A dark window covers the display in a delivery robot's face. This piece frames its left half, carries its edge and hides the cut edge of the body shell. Datum: the robot's middle plane and the floor, in mm.

- Window: 3 thick, 386 wide, from 622 to 935 high, widest at 757. Its outline is a superellipse of exponent 3.1. It is bent to a cylinder of radius 1,100 about a crosswise axis at a height of 660.
- Shell: its 4 mm edge is cut to the same cylinder as the window's back, 9 to 10 outside the window's outline, but about 14 outside it where the brow panel ends.
- Near the top, up to 150 from the middle, a brow panel takes the shell's place. Its lower edge runs 11.6 outside the window at the middle, and 13 at the panel's ends.
- The frame's right half meets this piece at the middle plane.
- The finish is smooth paint, with no visible screws.
- Yearly quantity: 50.

The window needs something behind its edge, and the shell's raw edge needs a cover, so one section does both. A ledge reaches 8 mm in under the window and is 9 mm deep, enough for a bond and for stiffness. Outside it a rounded bead lies over the shell's cut edge.

The bead starts 0.6 mm outside the window, which leaves room for the cutting tolerance of the sheet. There it stands 3.5 mm high, just above the 3 mm glazing, so the window's edge is sheltered. It rises to about 6.5 mm and ends 11 mm out, 0.6 mm short of the brow panel at the middle and about 2 mm short at the panel's end. Just past that end the bead alone would leave a strip of the shell's cut edge bare, up to 2.7 mm wide, from 150 to about 170 mm from the middle. A bead wide enough to hide it would run into the panel's end. So a 3 mm line of sealant in the body's colour covers that strip and fills the gap to the brow panel. It is laid between masking tape once the painted pieces are bonded, and smoothed while wet.

The section follows a closed outline on a cylinder, with an undercut between bead and ledge. Printed PA12 makes that without a mould, and filling, sanding and spraying hide the print's grain. The end at the middle plane is cut square, so that the other half butts against it. Adhesive holds it to shell and window.

CAD program (build123d, mm):

```python
"""Left face rim."""

import math
from bisect import bisect
from functools import cache
from itertools import accumulate
from build123d import *

FACE_HALF, FACE_MID, FACE_TOP, FACE_CHIN, FACE_FULL = 193, 757, 935, 622, 3.1  # the black window as it shows
FACE_Y, FACE_NOSE, FACE_R = -344, 660, 1100  # the face is a cylinder about x, foremost at FACE_NOSE
RIM = 9
GLUE = 0.05


def power(v, n):
    return math.copysign(abs(v) ** n, v)


def spaced(points, count):
    """count + 1 points at even steps along a fine polyline."""
    run = [0, *accumulate(math.dist(a, b) for a, b in zip(points, points[1:]))]
    out = []
    for k in range(count + 1):
        s = run[-1] * k / count
        i = min(bisect(run, s), len(run) - 1)
        t = (s - run[i - 1]) / (run[i] - run[i - 1])
        out.append(tuple(a + (b - a) * t for a, b in zip(points[i - 1], points[i])))
    return out


def egg(half, mid, top, bottom, upper, lower, count=48, across=None):
    """Points round an outline that is widest at mid; upper and lower say how full it is (2: an ellipse)."""
    fine = []
    for k in range(1441):
        s, c = math.sin(k * math.pi / 720), -math.cos(k * math.pi / 720)
        n = upper if c > 0 else lower
        fine.append((half * power(round(s, 12), 2 / (across or n)), mid + (top - mid if c > 0 else mid - bottom) * power(round(c, 12), 2 / n)))
    return spaced(fine, count)[:-1]


def face_y(z):
    return FACE_Y + FACE_R - math.sqrt(FACE_R ** 2 - (z - FACE_NOSE) ** 2)


FACE = (FACE_HALF, FACE_MID, FACE_TOP, FACE_CHIN, FACE_FULL, FACE_FULL)


def on_face(x, z, out):
    way = Vector(0, face_y(z) - FACE_Y - FACE_R, z - FACE_NOSE) / FACE_R
    return Vector(x, face_y(z), z) + way * out


@cache
def make_left_face_rim():
    """A rounded bead on the shell's cut edge, with a ledge behind it for the window."""
    # the left half only, from the chin round to the top
    # past the brow panel's end, sealant laid at assembly covers what the bead leaves of the shell's edge
    outline, sections = Edge.make_spline([Vector(*p) for p in egg(*FACE)], periodic=True), []
    for k in range(33):
        p, way = outline @ (k / 64), outline % (k / 64)
        at = lambda across, out: on_face(0 if k % 32 == 0 else p.X + way.Y * across, p.Y - way.X * across, out)
        plane = Plane(at(0, 0), z_dir=(at(RIM, 0) - at(0, 0)).cross(at(0, 5) - at(0, 0)))
        flat = lambda *q: at(*q).project_to_plane(plane)
        back = Wire.make_polygon([flat(*q) for q in ((0.6, 3.5), (0.6, 0), (-8, 0), (-8, -9), (3, -9), (3, 2 * GLUE), (RIM + 2, 2 * GLUE))], close=False)
        sections.append(Wire([*back.edges(), Edge.make_three_point_arc(flat(RIM + 2, 2 * GLUE), flat(RIM / 2 + 2, 6.5), flat(0.6, 3.5))]))
    with BuildPart() as part:
        add(Solid.make_loft(sections))
    return part.part


result = make_left_face_rim()
```
